The part is the backing board of a wide drawer's front. It carries a decorative layer on its face, the pull, and the drawer box behind. We build 1,000 a year, in solid timber.

The opening is 827.5 mm wide and 150 mm high, and the front lies inside it. Leave 2 mm all round. The decorative layer is 7 mm thick, glued on, and flush with the cabinet's front; the drawer box begins 22 mm behind that plane.

From the middle of the board, the box's four 4 mm screws come from behind at 300 mm to either side, 35 mm below and 25 mm above. They enter by 8.5 mm. The pull's two M4 screws pass through at 94 mm to either side, at mid-height. The drawer holds 10 kg and is opened by the pull. Across the grain the timber grows 0.175% per point of moisture, and it may gain three points.

The gaps give 823.5 x 146 mm, and the 22 mm less the decorative layer gives 15 mm of thickness. The grain of the mahogany runs along the length, so the long dimension stays put and only the height moves: 146 x 0.00175 x 3 = 0.8 mm, which the 2 mm gaps take.

The pull's screws pass through 5 mm clearance holes and clamp the box, this board and the decorative layer together, so opening the drawer doesn't depend on the wood screws alone. Those get four 2.8 mm pilots, 12 mm deep. They stop 3 mm short of the face.

Everything is drilled from the back in one setting on the router. I leave all edges square: the decorative layer is sanded flush with them after gluing, and a rounded edge would show as a notch in the joint.

CAD program (CadQuery, mm):

```python
"""Drawer front."""

import cadquery as cq

WIDTH = 1700
BOARD = 15
DRAWER_OPENING = 150
BAY = (WIDTH - 3 * BOARD) / 2
GAP = 2
FRONT_W, FRONT_H = BAY - 2 * GAP, DRAWER_OPENING - 2 * GAP
PULL_L = 200
PULL_BAR = 12
POST_X = (PULL_L - PULL_BAR) / 2
PULL_HOLE_D = 5
FRONT_SCREWS = [(x, z) for x in (-300, 300) for z in (-35, 25)]  # from the front's middle
PILOT_D = 2.8
PILOT_DEPTH = 12
SIDES = (-1, 1)


result = (
    cq.Workplane("XZ")
    .rect(FRONT_W, FRONT_H)
    .extrude(BOARD)
    .pushPoints(FRONT_SCREWS)
    .circle(PILOT_D / 2)
    .cutBlind(PILOT_DEPTH)
    .pushPoints([(s * POST_X, 0) for s in SIDES])
    .circle(PULL_HOLE_D / 2)
    .cutBlind(BOARD)
)
```
